- Upper cover of a robotic mower. It sheds rain and carries the control console.
- Datum: ground under the middle of the rear axle; x across, y rearward, z up.
- The chassis meets it along a side seam at z 108 (y −377), 121 (−324 to −312), 87 (−254) and 98 (−110), and under the tail at z 136. Chassis towers with 4.6 mm holes end at (±105, −320, 139), (±168, −165, 176) and (±112, 110, 160).
- Wheels: 220 mm across, axle at z 110, between 163 and 203 mm from the middle.
- Console panel: 110 × 84 mm, centred at (0, 4, 242), sloping 11° to the rear. A board of 88 × 62 mm lies 18.6 mm under its face. A lead plug needs a 20 mm hole below that, which a grommet then closes.
- A hatch from about y −376 to −142, 76 mm wide in front and 114 behind, gives access to a setting screw.
- Inside, a sealed inner cover keeps the electronics under it dry. A plug on it at (60, −60) rises to z 222.
- A hand strikes the console with 150 N. Sun and hose splash.
- 8,000 a year.

The shell needs a weatherproof, curved skin with many features at 8,000 a year, so it is one injection moulding in ASA, which keeps its strength in sunlight. The wall is 3 mm.

At the wheels, the top dips into a valley on each side and rises to a crest outside it. These folds stiffen the broad skin without ribs that would show as sink marks. The arches have a radius of 116 mm, 6 mm clear of the wheels.

Six bosses, 9 mm across, reach down to the towers and take screws from below, so no screw hole faces the rain. The console sits in a closed well with six pads under its board. Its holes are drilled square to the 11° floor after moulding, which avoids slanted cores.

The hatch lies in a recess with a 7 mm ledge round the opening. Four lugs at its sides hold the hatch's hooks, and a round pocket behind it lets a finger lift the edge. The pocket reaches to y −151 and so cuts through the ledge, which ends at −149. This leaves a gap under the hatch about 7 mm high, 15 mm wide at its foot and 20 mm at its top, where rain and hose water run in onto the sealed inner cover.

The part in CadQuery (millimetres):

```python
"""Shell."""

import math
import cadquery as cq

AXLE_Z = 110
WALL = 3
DRAFT = 0.6
ARCH_R, TAIL_Z, SEAM_GAP = 116, 136, 0.5
SHELL_ROWS = [
    (-380, 60, 71, -380, 60, 95, -365, 60, 118, -346, 60, 139, -328, 60, 152, -305, 10),
    (-378, 100, 70, -378, 100, 94, -363, 100, 117, -344, 99, 137, -326, 98, 156, -297, 10),
    (-377, 125, 70, -376, 124, 93, -361, 123, 116, -343, 121, 136, -324, 119, 160, -288, 10),
    (-372, 146, 70, -370, 144, 93, -355, 142, 115, -337, 139, 135, -319, 136, 164, -279, 10),
    (-361, 163, 72, -358, 160, 94, -345, 157, 116, -327, 153, 137, -309, 149, 168, -269, 10),
    (-341, 177, 74, -341, 173, 96, -329, 170, 119, -312, 164, 141, -294, 158, 172, -258, 10),
    (-312, 191, 80, -313, 188, 103, -303, 183, 127, -289, 175, 149, -272, 166, 178, -243, 10),
    (-270, 208, 88, -270, 205, 113, -263, 198, 138, -253, 188, 161, -241, 176, 186, -220, 10),
    (-226, 222, 96, -226, 219, 121, -221, 211, 146, -215, 201, 173, -207, 186, 193, -193, 10),
    (-181, 231, 103, -181, 228, 126, -179, 221, 150, -176, 212, 183, -170, 195, 199, -162, 9),
    (-142, 236, 107, -142, 233, 127, -140, 226, 148, -138, 219, 191, -134, 201, 203, -130, 8),
    (-112, 238, 109, -115, 236, 128, -113, 229, 146, -110, 222, 197, -104, 203, 205, -104, 6),
    (-88, 239, 110, -90, 236, 130, -90, 229, 147, -90, 233, 198, -86, 210, 205, -84, 5),
    (-60, 238, 110, -60, 235, 130, -62, 228, 151, -62, 246, 198, -60, 226, 205, -58, 4),
    (-25, 236, 110, -25, 233, 130, -25, 226, 153, -25, 256, 198, -25, 239, 205, -25, 4),
    (15, 231, 109, 15, 228, 130, 15, 221, 153, 15, 254, 197, 15, 239, 204, 15, 4),
    (55, 223, 106, 55, 220, 128, 55, 212, 152, 55, 239, 196, 55, 227, 203, 45, 4),
    (94, 208, 102, 92, 205, 126, 89, 197, 151, 92, 211, 194, 90, 203, 202, 65, 6),
    (123, 182, 98, 120, 180, 124, 117, 175, 150, 119, 174, 191, 114, 169, 200, 80, 8),
    (132, 140, 96, 131, 140, 123, 129, 138, 149, 129, 136, 188, 125, 133, 198, 92, 9),
    (135, 60, 96, 134, 60, 123, 132, 60, 149, 132, 60, 189, 129, 60, 196, 104, 9),
]
FLANK_FOOT_Z, FLANK_BULGE = 60, 3
INNER_ROUND, VALLEY_ROUND, OUTER_ROUND = 3, 9, 3.5
SEAM = [(-430, 108), (-377, 108), (-324, 121), (-312, 121), (-254, 87), (-110, 98)]  # y, z between shell and chassis
SHELL_SCREWS = [(105, -320, 139, 25.5), (168, -165, 176, 24.5), (112, 110, 160, 17.5)]  # x, y, seat's z, pilot's depth
HATCH_EDGE = [(-385, 37.5), (-142, 57)]  # y, half width
HATCH_SILL_Z, HATCH_WALL, HATCH_GAP, HATCH_LEDGE = 126, 2.5, 0.7, 7
PLINTH_RISE = [(-368, 0), (-345, 2.5), (-290, 5), (-142, 8), (-124, 0)]  # y, height of the plinth round the hatch
PLINTH_BEVEL = 17
SCOOP_BORDER, SCOOP_BEVEL = 11, 6
HOOKS = [(-290, 186), (-176, 218)]  # y and z of the catches
HOOK_WIDTH = 10
FINGER_D, FINGER_Y, FINGER_Z = 30, -136, 233  # the pocket behind the hatch, to lift it by
CONSOLE_SLOPE = 11
CONSOLE = cq.Plane(
    origin=(0, 4, 242),
    xDir=(1, 0, 0),
    normal=(0, math.sin(math.radians(CONSOLE_SLOPE)), math.cos(math.radians(CONSOLE_SLOPE))),
)
POD_SIZE, POD_V, POD_TAPER, POD_TAIL = (122, 124), 13, 21, (46, 27)  # the tail falls from this v, at this angle
POD_BLEND, POD_BLEND_END = 3.5, 66  # width of the blend at its foot, and the y at which that has run out
PANEL_SIZE = (110, 84)
PANEL_TAPER = 13
LEDGE_W, WELL_W, WELL_SIZE = -3.8, -21, (99, 73)
WELL_FLOOR = 0.85 * WALL
DISPLAY_BOARD_W = -18.6
PANEL_SCREWS = [(u, v) for u in (-39, 39) for v in (-26, -3, 24)]
CONSOLE_OUTLET = (0, 23)
OUTLET_HOLE, OUTLET_BAY = 20, 25  # the lead's plug passes the hole
BOSS_D = 9
PILOT_D = 3.4
SMALL_CLEAR_D = 3.2


def tan(degrees):
    return math.tan(math.radians(degrees))


def along(table, at):
    """The value of a table of (place, value) at a place: straight between its rows, level beyond them."""
    for (a, u), (b, v) in zip(table, table[1:]):
        if at <= b:
            return u + (v - u) * max(at - a, 0) / (b - a)
    return table[-1][1]


def spread(first, last, count):
    return [first + (last - first) * k / (count - 1) for k in range(count)]


def shifted(line, by):
    """An open polyline moved to its right."""
    points, moved = [cq.Vector(p[0], p[1], 0) for p in line], []
    normals = [cq.Vector(b.y - a.y, a.x - b.x, 0).normalized() for a, b in zip(points, points[1:])]
    for k, point in enumerate(points):
        a, b = normals[max(k - 1, 0)], normals[min(k, len(normals) - 1)]
        point = point + (a + b) * (by / (1 + a.dot(b)))
        moved.append((point.x, point.y))
    return moved


def rounded(size, radius, z, grow=0.0):
    """A wire: a rectangle with round corners, grown all round."""
    return (
        cq.Workplane(origin=(0, 0, z))
        .rect(size[0] - 2 * radius, size[1] - 2 * radius)
        .offset2D(radius + grow)
        .val()
    )


def drafted(size, radius, grow, z0, z1, taper):
    """A block with round corners, grown all round at z0, that narrows toward z1."""
    shrink = abs(z1 - z0) * tan(taper)
    return cq.Solid.makeLoft([rounded(size, radius, z0, grow), rounded(size, radius, z1, grow - shrink)], True)


def peg(d, z0, z1, draft=0.0, at=(0, 0)):
    """A round boss or core pin, d across at z0, that narrows toward z1 by its draft (widens, if that is negative)."""
    foot, way = cq.Vector(*at, z0), cq.Vector(0, 0, math.copysign(1, z1 - z0))
    length = abs(z1 - z0)
    if draft:
        return cq.Solid.makeCone(d / 2, d / 2 - length * tan(draft), length, foot, way)
    return cq.Solid.makeCylinder(d / 2, length, foot, way)


def fair_wire(corners):
    """A wire along (point, rounding): 0 is a sharp corner, None a point that the wire only bulges toward."""
    edges, run = [], [corners[0][0]]
    for k, (point, rounding) in enumerate(corners[1:], 1):
        if rounding is None:
            run.append(point)
        elif rounding == 0:
            edges.append(cq.Edge.makeBezier([*run, point]))
            run = [point]
        else:
            start, end = (
                point + (other - point) * min(rounding / (other - point).Length, 0.38)
                for other in (corners[k - 1][0], corners[k + 1][0])
            )
            edges += [cq.Edge.makeBezier([*run, start]), cq.Edge.makeBezier([start, point, end])]
            run = [end]
    return cq.Wire.assembleEdges(edges)


def flipped(corners):
    return [(cq.Vector(-p.x, p.y, p.z), rounding) for p, rounding in reversed(corners)]


def faired(rows, t):
    """The row at t (0 to the last row's number) on the fair curve that the rows guide: a cubic B-spline."""
    ends = [[2 * a - b for a, b in zip(rows[i], rows[j])] for i, j in ((0, 1), (-1, -2))]
    k = min(int(t), len(rows) - 2)
    s = t - k
    weights = ((1 - s) ** 3, 3 * s**3 - 6 * s * s + 4, -3 * s**3 + 3 * s * s + 3 * s + 1, s**3)
    return [sum(w * v for w, v in zip(weights, column)) / 6 for column in zip(*[ends[0], *rows, ends[1]][k:k + 4])]


def eased(table, y):
    """along(), with the table's corners rounded over a few millimetres."""
    return sum(along(table, y + step) for step in spread(-4, 4, 9)) / 9


def crown(row, x, lift=0.0):
    """The point of the shell's top at x in a row, lifted by so much."""
    share = (x / row[2]) ** 2
    return cq.Vector(x, row[0] + (row[3] - row[0]) * share, row[1] + (row[4] - row[1]) * share + lift)


def shell_rib(t):
    """Half a section of the shell from the middle outward, as (corner, rounding)."""
    row = faired(SHELL_ROWS, t)
    edge, rise = along(HATCH_EDGE, row[0]) + 2, eased(PLINTH_RISE, row[0])
    inner, valley, crest, outer = (cq.Vector(*row[k:k + 3]) for k in (2, 5, 8, 11))
    foot = cq.Vector(row[14], row[15], FLANK_FOOT_Z)
    return [
        (crown(row, 0, rise), 0),
        (crown(row, edge, rise), 0),
        (crown(row, edge + PLINTH_BEVEL), 0),
        (inner, INNER_ROUND),
        (valley, VALLEY_ROUND),
        (crest, row[16]),
        (outer, OUTER_ROUND),
        ((outer + foot) * 0.5 + cq.Vector(FLANK_BULGE, 0, 0), None),
        (foot, 0),
    ]


def ledge_rib(t):
    """Half a section of the hatch's seat, which follows the plinth; it is drawn wider than it is trimmed."""
    row = faired(SHELL_ROWS, t)
    edge, rise = along(HATCH_EDGE, row[0]), eased(PLINTH_RISE[:-1], row[0])
    return [
        (crown(row, 0, rise), 0),
        (crown(row, edge - SCOOP_BORDER - SCOOP_BEVEL, rise), 0),
        (crown(row, edge - SCOOP_BORDER, rise), 0),
        (crown(row, edge + 20, rise - 0.5), 0),
    ]


def skin(rib_at, stations, depth):
    """The surface lofted through the ribs at these stations and their mirror images, or the one that lies depth below it."""
    sections = []
    for t in stations:
        half, before, after = rib_at(t), rib_at(max(t - 0.2, 0)), rib_at(min(t + 0.2, len(SHELL_ROWS) - 1))
        sunk = []
        for k, (point, rounding) in enumerate(half):
            way = after[k][0] - before[k][0]
            legs = [point - half[k - 1][0] if k else cq.Vector(1, 0, 0)]
            legs.append(half[k + 1][0] - point if 0 < k < len(half) - 1 else legs[0])
            a, b = (leg.cross(way).normalized() for leg in legs)
            moved = point - (a + b) * (depth / (1 + a.dot(b)))
            if point.z <= FLANK_FOOT_Z + 0.01:
                moved = cq.Vector(moved.x, moved.y, FLANK_FOOT_Z)
            sunk.append((moved, rounding))
        middle, shoulder = sunk[0][0], sunk[1][0]
        apex = cq.Vector(0, 2 * middle.y - shoulder.y, 2 * middle.z - shoulder.z)
        line = [*flipped(sunk[1:]), (apex, None), *sunk[1:]]
        root = cq.Vector(0, line[-1][0].y, FLANK_FOOT_Z)  # closes the section from below
        sections.append(fair_wire([*line, (root, 0), line[0]]))
    # only the faces that close the loft have corners on the middle plane
    faces = [
        face for face in cq.Solid.makeLoft(sections).Faces()
        if all(abs(vertex.X) > 0.01 for vertex in face.Vertices())
    ]
    return cq.Shell.makeShell(faces)


def dome(depth):
    """All that lies under the shell's skin, or depth below it."""
    surface = skin(shell_rib, spread(0, len(SHELL_ROWS) - 1, 71), depth)
    foot = cq.Wire.assembleEdges([
        edge for edge in surface.Edges()
        if all(abs(edge.positionAt(t).z - FLANK_FOOT_Z) < 0.01 for t in (0, 0.5, 1))
    ])
    return cq.Solid.makeSolid(cq.Shell.makeShell([*surface.Faces(), cq.Face.makeFromWires(foot)]))


def hatch_column(grow, z, height):
    """The column over the hatch's outline from above, grown at its sides and rear."""
    (front, narrow), (rear, wide) = HATCH_EDGE
    return (
        cq.Workplane(origin=(0, 0, z))
        .polyline([
            (-narrow - grow, front - 5),
            (narrow + grow, front - 5),
            (wide + grow, rear + grow),
            (-wide - grow, rear + grow),
        ])
        .close()
        .extrude(height)
        .edges("|Z").edges(">Y")
        .fillet(max(4 + grow, 2))
    )


def hatch_seat(depth):
    """The part of the hatch's column that lies over its seat."""
    z = HATCH_SILL_Z - HATCH_GAP - depth * 0.8
    column = hatch_column(HATCH_GAP + depth * 0.8, z, 260 - z).val()
    surface = skin(ledge_rib, [*spread(1, 9, 33), *spread(9.1, 10.8, 18)], HATCH_WALL + 0.05 + depth * 0.8)
    return max(column.split(surface).Solids(), key=lambda solid: solid.Center().z)


def hook_places():
    """For each hook of the hatch, a place on the hatch's edge at the height of its catch, with x outward."""
    (front, narrow), (rear, wide) = HATCH_EDGE
    slope = (wide - narrow) / (rear - front + 5)
    return [
        cq.Location(cq.Plane(origin=(s * (wide + (y - rear) * slope), y, z), xDir=(s, -slope, 0), normal=(0, 0, 1)))
        for y, z in HOOKS for s in (-1, 1)
    ]


def shell_rim():
    """All that lies below the shell's lower edge: under the seam, in the wheel arches and under the tail."""
    line = [*SEAM[:-1], (-ARCH_R, along(SEAM, -ARCH_R)), (-ARCH_R + 0.2, AXLE_Z), (0, TAIL_Z), (190, TAIL_Z)]
    rim = (
        cq.Workplane("YZ", origin=(-260, 0, SEAM_GAP))
        .polyline([*line, (line[-1][0], -40), (line[0][0], -40)])
        .close()
        .extrude(520)
    )
    for s in (-1, 1):
        rim = rim.union(cq.Workplane("YZ", origin=(s * 166, 0, AXLE_Z)).circle(ARCH_R).extrude(s * 94))
    return rim


def pod_foot(body, hull, pod):
    """The wire along which the pod stands on the dome, as far back as the blend reaches."""
    edges = []
    for edge in body.edges().vals():
        point = edge.positionAt(0.5)
        middle = cq.Vertex.makeVertex(*point.toTuple())
        if point.y < POD_BLEND_END and all(middle.distance(solid.Shells()[0]) < 0.01 for solid in (pod, hull)):
            edges.append(edge)
    return cq.Wire.assembleEdges(edges)


def pod_blend(foot, hull):
    """The hollow blend between dome and pod, lofted along the pod's foot. Its rims sink a little into both."""
    sections, faces, sink = [], hull.Faces(), 0.3
    for t in spread(0.02, 0.98, 71):
        corner, way = foot.positionAt(t), foot.tangentAt(t)
        out = way.cross(CONSOLE.zDir).normalized()
        out = out * math.copysign(1, out.dot(corner - CONSOLE.origin))
        wall = (CONSOLE.zDir - out * tan(POD_TAPER)).normalized()
        beside = corner + out * POD_BLEND
        vertex = cq.Vertex.makeVertex(*beside.toTuple())
        face = min(faces, key=lambda f: f.distance(vertex))
        floor = (face.positionAt(*face.paramAt(beside)) - corner).normalized()
        wide = along([(POD_BLEND_END - 30, POD_BLEND), (POD_BLEND_END, 2)], corner.y)
        inward = (wall + floor).normalized() * -1
        rims = [corner + leg * wide + inward * sink for leg in (wall, floor)]
        root = corner + inward * 1.5
        sections.append(cq.Wire.assembleEdges([
            cq.Edge.makeBezier([rims[0], corner - inward * (0.3 * wide), rims[1]]),
            cq.Edge.makeLine(rims[1], root),
            cq.Edge.makeLine(root, rims[0]),
        ]))
    return cq.Solid.makeLoft(sections)


def console_pod(depth):
    """The console's pod in the console's own frame, depth below its outer face."""
    grow = 36 * tan(POD_TAPER) - depth / math.cos(math.radians(POD_TAPER))
    block = drafted(POD_SIZE, 9, grow, -36, -depth, POD_TAPER).moved(cq.Location((0, POD_V, 0)))
    top = shifted([(-80, 0), (POD_TAIL[0] + 4, 0), (POD_TAIL[0] + 64, -60 * tan(POD_TAIL[1]))], depth)
    over = (
        cq.Workplane("YZ", origin=(-100, 0, 0))
        .polyline([*top, (top[-1][0], 10), (top[0][0], 10)])
        .close()
        .extrude(200)
        .edges("|X").edges(cq.selectors.NearestToPointSelector((0, *top[1])))
        .fillet(24 - depth)
    )
    pod = cq.Workplane(obj=block).cut(over)
    if not depth:
        pod = pod.faces(">Z").edges("<Y").fillet(2)
    return pod.val()


def console_well(depth):
    """The console's well in the console's own frame, or what lies depth outside it."""
    sink, grow = depth * WELL_FLOOR / WALL, 0.5 + depth * 0.9
    return (
        cq.Workplane(obj=drafted(PANEL_SIZE, 6.5, grow, 1, LEDGE_W - sink, PANEL_TAPER))
        .union(drafted(WELL_SIZE, 7, grow, 1, WELL_W - sink, PANEL_TAPER))
        .union(peg(OUTLET_BAY + 1.8 * depth, WELL_W - sink, LEDGE_W, at=CONSOLE_OUTLET))  # bay for the grommet
        .val()
    )


def shell_body(depth):
    """The shell as one solid, depth below its outer face: dome and console pod, less the console's well, the hatch's seat and the finger's pocket."""
    hull = dome(depth)
    pod = console_pod(depth).moved(cq.Location(CONSOLE))
    body = cq.Workplane(obj=hull).union(cq.Workplane(obj=pod))
    if not depth:
        body = body.union(pod_blend(pod_foot(body, hull, pod), hull))
    return (
        body
        .cut(cq.Workplane(obj=console_well(depth).moved(cq.Location(CONSOLE))))
        .cut(hatch_seat(depth))
        .cut(peg(FINGER_D + 1.5 * depth, FINGER_Z - 0.85 * depth, 255, -10, at=(0, FINGER_Y)))
    )


def shell_screw_places():
    return [(s * x, y, z, deep) for x, y, z, deep in SHELL_SCREWS for s in (-1, 1)]


def tapered_pad(foot, head):
    """A drafted pad between two rectangles, each given as (x0, x1, half width, z)."""
    return cq.Solid.makeLoft(
        [
            cq.Wire.makePolygon([cq.Vector(*p, z) for p in ((a, -w), (b, -w), (b, w), (a, w))], close=True)
            for a, b, w, z in (foot, head)
        ],
        True,
    )


def console_holes():
    """(u, v, diameter) of what is drilled through the floor of the console's well, square to it."""
    return [(*CONSOLE_OUTLET, OUTLET_HOLE), *[(u, v, SMALL_CLEAR_D) for u, v in PANEL_SCREWS]]


def shell_moulding():
    """The shell before the console's holes are drilled."""
    bosses = [peg(BOSS_D, z, z + 50, -DRAFT, at=(x, y)) for x, y, z, _ in shell_screw_places()]
    lug = tapered_pad((HATCH_GAP + 0.1, 2.4, 7, 0), (HATCH_GAP + 0.1, 2.9, 7.4, 30))
    bosses += [lug.moved(place) for place in hook_places()]  # lugs for the hatch's hooks

    # under the display board
    pads = [
        peg(7, DISPLAY_BOARD_W, WELL_W - 0.5, -PANEL_TAPER, at=at).moved(cq.Location(CONSOLE))
        for at in PANEL_SCREWS
    ]

    holes = hatch_column(-HATCH_LEDGE, HATCH_SILL_Z + 10, 130)  # way to the height screw
    slot = cq.Solid.makeBox(
        HATCH_LEDGE + 2 + HATCH_GAP - 0.1,
        HOOK_WIDTH + 2,
        35,
        cq.Vector(-HATCH_LEDGE - 2, -HOOK_WIDTH / 2 - 1, -5),
    )
    for place in hook_places():
        holes = holes.union(slot.moved(place))
    for x, y, z, deep in shell_screw_places():
        holes = holes.union(peg(PILOT_D + 0.1, z, z + deep, 0.5, at=(x, y)))

    inside = shell_body(WALL).cut(cq.Compound.makeCompound(bosses))
    return (
        shell_body(0)
        .cut(shell_rim())
        .cut(inside)
        .union(cq.Compound.makeCompound(pads))
        .cut(holes)
    )


shell = shell_moulding()
for u, v, d in console_holes():
    drill = peg(d, WELL_W - WELL_FLOOR - 1, DISPLAY_BOARD_W + 1, at=(u, v))
    shell = shell.cut(drill.moved(cq.Location(CONSOLE)))

result = shell
```
